Each drive wheel of an indoor robot rises through a slot in the floor of the electronics bay, and what the tyre throws up must stay out of the bay. Take the axle and the tyre's middle plane as datum. The tyre is 165 mm across and 45 mm wide. It swings 8 degrees each way about a pivot 50 mm behind the axle and 34.5 mm below it. The bay's floor lies 49.5 mm above the axle; its slot is 158 mm long, starts 29.5 mm inboard and is open outboard, with M4 threads 91 mm ahead of and behind the axle, 16 mm inboard. A side panel, fitted later, has its inner face 27 mm outboard from 18 mm above the floor upward; below that it flares, to 28.9 mm at the floor. The floor itself ends 19 mm outboard, and tabs and lugs bridge only parts of the 10 mm strip between it and the panel, and the tabs bend down 1 mm short of the panel. The load is only grit and dust. With two wheels a robot, that makes 6,000 a year.

An arched hood follows the tyre with the least room taken from the bay. Its outer radius is 97 mm and its wall 2 mm, so the tyre has 12.5 mm of air at rest. At full swing the axle moves 2 × 60.7 × sin 4° = 8.5 mm, and 4 mm remain.

The inboard side is closed, about 7 mm from the tyre. The outboard side is open and ends 2 mm short of the side panel, which closes it with foam between them. That saves a wall. A hood that ends 0.5 mm short, without foam, lets dust through, and grit still gets past: the panel flares near the floor, so the gap at the hood's two feet grows to 2.4 mm, and the strip between floor and panel is open wherever no tab or lug bridges it. Even the tabs leave 1 mm. So the side panel's designer is asked for foam in three places, and the cover keeps grit and dust out only with all of it fitted. Soft foam 5 mm thick and 10 mm wide, glued to the panel along the hood's edge, is squeezed to 2 mm, and to 3.9 mm at the feet. The same foam goes between the panel and the tabs' bends. The open parts of the strip ahead of and behind the slot, but not beside the tyre, need soft foam 12 mm thick and 6 mm high, its top level with the floor's, glued to the panel and squeezed to 10 mm against the floor's edge. The core leaves downward, and the inboard wall leans by 1 degree for draft.

Two 3 mm ears stand on the bay's floor, with 4.5 mm holes for the M4 screws. ABS is enough for grit, and at 6,000 a year a mould makes the curved shell in one step.

CAD program (FreeCAD, mm):

```python
"""Wheel cover. Keeps what the tyre throws up out of the electrics.

x = 0 lies at the axle, y = 0 in the robot's middle and z = 0 on the ground; y points outboard and z up.
The axle and the tyre's middle plane meet at y = 204, z = 82.5.
"""

import FreeCAD as App
import Part
from FreeCAD import Vector

WALL = 3
DRAFT = 1
CLEAR = {2: 2.4, 3: 3.4, 4: 4.5, 5: 5.5, 6: 6.6, 10: 10.5}  # clearance holes
WAIST_Z = 126
TRAY_Z, TRAY_T = WAIST_Z + WALL, 3
TRAY_TOP = TRAY_Z + TRAY_T
WHEEL_D = 165
AXLE_Z = WHEEL_D / 2
WHEEL_COVER_R, WHEEL_COVER_Y, WHEEL_COVER_EAR = 97, (172.5, 229), (91, 188)
FAR = 700


def wheel_cover_skin(wall=0):
    """About the axle; the side panel closes it, with foam in the 2 mm between them."""
    y0, y1 = WHEEL_COVER_Y
    drum = Part.makeCylinder(WHEEL_COVER_R - wall, y1 - y0 + wall, Vector(0, y0, AXLE_Z), Vector(0, 1, 0))
    leaning = Part.makeBox(2 * FAR, FAR, 2 * FAR, Vector(-FAR, y0 + wall, TRAY_TOP - FAR))
    leaning = leaning.rotated(Vector(0, y0, TRAY_TOP), Vector(1, 0, 0), -DRAFT)
    above = Part.makeBox(2 * FAR, 2 * FAR, FAR, Vector(-FAR, -FAR, TRAY_TOP))
    return drum.common(leaning).common(above)


x, y = WHEEL_COVER_EAR
ears = Part.makeBox(2 * x + 16, 20, WALL, Vector(-x - 8, y - 10, TRAY_TOP))
ears = ears.makeFillet(5, [e for e in ears.Edges if e.BoundBox.ZLength > WALL / 2])
for ear_x in (-x, x):
    ears = ears.cut(Part.makeCylinder(CLEAR[4] / 2, WALL + 2, Vector(ear_x, y, TRAY_TOP - 1)))

cover = wheel_cover_skin().fuse(ears).removeSplitter()
cover = cover.cut(wheel_cover_skin(2)).removeSplitter()

result = cover
Part.show(result)
```
